Small fingers wind our toy robot by this piece. It sits on the end of a steel shaft that sticks out of the toy's right side.

The seat is 1.3 mm in diameter and 4.0 mm long, with a knurl 1.45 mm over the crests and two rolled grooves 0.4 wide and 0.12 deep, 1.0 and 2.1 mm from the shaft's end. An anvil can back up the shaft's other end while the piece goes on. Winding takes up to 10 N mm, and each of two fingers should need no more than 3 N. It must stay on at a straight pull of 70 N. The toy's elbow passes 0.5 mm inboard of the seat's inner end, so nothing may stand out on that side. Outward there is no neighbour. The colour changes between editions and should go right through, since fingers would wear paint off. 200,000 a year.

Holding on is harder than turning. The hole is 1.22 mm on a 1.3 mm seat, a stretch of about 7 % at the bore. ABS would crack under that in time; acetal bears it, and creeps in behind the edges of the two grooves. I estimate that it holds 90 N, to be tested. The knurl takes the torque.

At 5.5 mm across the rounded ribs, 10 N mm needs 10 / 5.5 = 1.8 N from each finger. Twenty-four shallow ribs, rounded so they don't scratch, give grip. The outer rim is rounded 0.5 mm.

The body is 4.8 mm long, and the hole stops at 4.0, so the shaft's end meets its floor and sets the position without a gauge. A three-cornered pad 1.0 mm high with a shallow hollow finishes the outer end and thickens that floor. The inner face is flat, clear of the elbow. It is moulded in coloured acetal, so another edition needs only other granules.

The part in build123d (millimetres):

```python
"""Knob."""

from functools import cache
from math import cos, radians, sin
from build123d import *

def polar(start, length, angle):
    return (start[0] + length * cos(radians(angle)), start[1] + length * sin(radians(angle)))


ORIGIN = (0, 0)
DRAFT = 1.0
FINE_DRAFT = 0.6
PLAY = 0.05  # added to the knob's radius and to the depth of the hole's lead-in
LEAD_IN = 0.3
BLEND = 0.3
SHAFT_END = -27.6
KNOB_X, KNOB_LENGTH, KNOB_R, KNOB_RIBS = -23.6, 4.8, 2.8, 24
KNOB_GROOVE, KNOB_EDGE = 0.3, 0.5
KNOB_SEAT_R, KNOB_PRESS = 0.65, 0.04
KNOB_PAD, KNOB_DIMPLE = (2.6, 1.0), (1.2, 0.4)  # three-cornered pad and the hollow in it: radius, height


def level(z):
    return Plane.XY.offset(z)


def outline(plane, points, corner=0.0):
    with BuildSketch() as sketch:
        with BuildLine():
            Polyline(*points, close=True)
        make_face()
        if corner:
            fillet(sketch.vertices(), corner)
    face = sketch.face()
    return plane * (face if face.normal_at().Z > 0 else -face)


def disc(plane, at, radius, flat=None):
    """A circle, with a flat at that distance on its +u side."""
    with BuildSketch() as sketch:
        Circle(radius)
        if flat:
            split(bisect_by=Plane.YZ.offset(flat), keep=Keep.BOTTOM)
    return plane * Pos(*at) * sketch.face()


def drafted(face, depth, angle=DRAFT):
    """The face extruded, narrowing by the draft angle."""
    base = Plane(face)
    with BuildPart() as prism:
        extrude(face, depth)
        draft([f for f in prism.faces() if abs(f.normal_at().dot(base.z_dir)) < 0.5], base, angle)
    return prism.part


def socket(face, depth, angle=0.0):
    """The room of a hole, with a lead-in at its mouth."""
    mouth = Face(face.outer_wire().offset_2d(LEAD_IN, kind=Kind.INTERSECTION))
    with BuildPart() as hole:
        if angle:
            add(drafted(face, depth, angle))
        else:
            extrude(face, depth)
        add(drafted(mouth if mouth.normal_at().dot(face.normal_at()) > 0 else -mouth, LEAD_IN + PLAY, 45))
    return hole.part


@cache
def make_knob():
    """Built from the face toward the torso, outward. It is pressed on until the shaft meets the floor of its hole."""
    step = 360 / KNOB_RIBS
    with BuildPart() as knob:
        ribs = [polar(ORIGIN, r, step * (k + turn)) for k in range(KNOB_RIBS) for r, turn in ((KNOB_R + PLAY, 0), (KNOB_R + PLAY - KNOB_GROOVE, 0.5))]
        add(drafted(outline(level(0), ribs, 0.2), KNOB_LENGTH, FINE_DRAFT))
        with BuildSketch(Plane.XZ) as blank:
            Rectangle(KNOB_R + PLAY, KNOB_LENGTH, align=Align.MIN)
            fillet(blank.vertices().group_by(Axis.Y)[-1].sort_by(Axis.X)[-1], KNOB_EDGE)
        revolve(axis=Axis.Z, mode=Mode.INTERSECT)
        pad, dimple = ([polar(ORIGIN, radius, 120 * k) for k in range(3)] for radius, _ in (KNOB_PAD, KNOB_DIMPLE))
        add(drafted(outline(level(KNOB_LENGTH), pad, BLEND), KNOB_PAD[1], 5))
        add(drafted(-outline(level(KNOB_LENGTH + KNOB_PAD[1]), dimple, BLEND), KNOB_DIMPLE[1], 5), mode=Mode.SUBTRACT)
        add(socket(disc(level(0), ORIGIN, KNOB_SEAT_R - KNOB_PRESS), KNOB_X - SHAFT_END), mode=Mode.SUBTRACT)
    return knob.part


result = make_knob()
```
